Four round cable connectors join two harnesses inside a robot's elbow, and this clip holds them in a tidy block. Each connector is 6.5 across; its two halves are 16 long each and meet end to end. They must go in and come out sideways by hand, one at a time, when the forearm is taken off. The clip stands on a boss with one M3 thread, 14 mm to the side of the block's middle. Above the boss there are 18.5 mm up to a cover. The joint's movement tugs only lightly at the cables. Fifty clips a year are needed.

Four snap seats with undercut lips would need a costly mould, so at 50 a year the clip is printed in PA12, which is tough enough for lips that flex.

The seats are 6.5 across, in a square of 8 mm pitch. Two open to each side, so each connector comes out without disturbing the others. Their mouths are 5.8 wide, so each lip gives way by 0.35 as a connector snaps in. The wall round the seats is 1.2.

The clip is 10 long and sits over the joint between the halves, holding 5 mm of each. The block ends 18 above the boss, just under the cover. An ear, 2 thick and 7 wide, reaches out to the screw, where a driver comes straight down beside the connectors.

The part in CadQuery (millimetres):

```python
"""In-line clip. The seats lie along x over z = 0 and open toward both sides; the ear is on +y."""

import cadquery as cq

CLEARANCE = {2.5: 2.9, 3: 3.4, 4: 4.5, 5: 5.5, 6: 6.6}  # ISO 273, medium
INLINE_AT = (-6, 75)
INLINE = (6.5, 16)
INLINE_PITCH, INLINE_MOUTH, INLINE_WALL, INLINE_LIPS, INLINE_CLIP_W, INLINE_EAR = 8, 5.8, 1.2, 12.5, 10, 7  # they snap sideways into a clip with four seats
CLIP_T = 1
CLIP_EAR = 4.5


def corners_of(width, height=None, centre=(0, 0)):
    """The four corners of a rectangle, in turn, so that [::2] and [1::2] are its diagonals."""
    return [(centre[0] + a * width / 2, centre[1] + b * (height or width) / 2) for a, b in ((1, 1), (-1, 1), (-1, -1), (1, -1))]


INLINE_CLIP = (INLINE_AT, 0, 17)

middle, screw = INLINE_CLIP[2] / 2 + CLIP_T, INLINE_CLIP[2] / 2 + CLIP_T + CLIP_EAR
seats = corners_of(INLINE_PITCH, centre=(0, middle))

profile = (
    cq.Sketch()
    .push(seats)
    .circle(INLINE[0] / 2 + INLINE_WALL)
    .reset()
    .push([(0, middle)])
    .rect(INLINE_PITCH, INLINE_PITCH)
    .rect(INLINE_LIPS, 2 * middle, mode="i")
    .reset()
    .push(seats)
    .circle(INLINE[0] / 2, mode="s")
    .reset()
    .push(corners_of(2 * INLINE_PITCH, INLINE_PITCH, (0, middle)))
    .rect(INLINE_PITCH, INLINE_MOUTH, mode="s")
    .reset()
    .clean()
)
clip = cq.Workplane("YZ", origin=(-INLINE_CLIP_W / 2, 0, 0)).placeSketch(profile).extrude(INLINE_CLIP_W)

ear = (
    cq.Workplane("XY")
    .moveTo(-INLINE_EAR / 2, 0)
    .lineTo(INLINE_EAR / 2, 0)
    .lineTo(INLINE_EAR / 2, screw)
    .threePointArc((0, screw + INLINE_EAR / 2), (-INLINE_EAR / 2, screw))
    .close()
    .moveTo(0, screw)
    .circle(CLEARANCE[3] / 2)
    .extrude(2 * CLIP_T)
)

result = clip.union(ear)
```
